When the user locks a gauge stand's arm, this part carries the force from the elbow to the foot joint. Distances are from the elbow's axis.

- It slides a few tenths of a millimetre in a reamed 10 mm bore in aluminium.
- At the elbow, a hard 8 mm steel ball, centred at 10 mm, pushes it. The ball must not touch the bore.
- At the other end, a cup's flat steel back lies at 118.5 mm, with a 4 mm hole in its middle.
- Axial force is up to 4.2 kN. The ball also pushes sideways with up to 2.9 kN, which has to reach the bore's wall without marking it.
- Grease, with some coolant getting in.
- 4,000 are needed a year.

The ball must be held off the bore, so the rod's end has a 60 degree cone, 7.5 mm across at its mouth. The 8 mm ball rests in it on a circle of 6.9 mm and stays 1 mm clear of the wall. The rod's long flank then takes the sideways force, which a ball alone would press into the aluminium at a point.

That contact circle is narrow, so the rod is O1 tool steel, hardened at the cone. The rest sees only 4200/77 = 55 MPa.

The diameter is ground to 9.9 mm, which leaves 0.1 mm for grease and sliding. The length is 107 mm, from 11.5 mm to the cup at 118.5 mm; it is held closely because it sets where the ball stands in the elbow. The far end is flat and bears around the cup's hole. Chamfers of 0.3 mm keep the ends from scraping the bore.

The model, in OpenSCAD:

```openscad
// Lower push rod. The cone in its end carries the transfer ball clear of the bore, so the rod's flank takes the ball's side thrust.
// z = 0 is the coned end, 11.5 mm from the elbow's axis, and z runs toward the cup.

$fn = 96;

length = 128.5;
// transfer ball and rod
push = 8;
push_at = 10;
rod = 10;
rod_at = 11.5;
cup_back = 10;  // from the cup's back to the foot joint's centre, where length ends
BREAK = 0.3;
ROD_CONE = 60;
ROD_PLAY = 0.1;
eps = 0.01;

rod_length = length - cup_back - rod_at;

// The depth of the cone in a push rod's end.
rod_apex = push_at + push / 2 / sin(ROD_CONE / 2) - rod_at;

module pin(d, length, edge) {
    rotate_extrude()
        polygon([
            [0, 0],
            [d / 2 - edge, 0],
            [d / 2, edge],
            [d / 2, length - edge],
            [d / 2 - edge, length],
            [0, length]
        ]);
}

module cone() {
    translate([0, 0, -eps])
        cylinder(h = rod_apex + eps, r1 = (rod_apex + eps) * tan(ROD_CONE / 2), r2 = 0);
}

difference() {
    pin(rod - ROD_PLAY, rod_length, BREAK);
    cone();
}
```
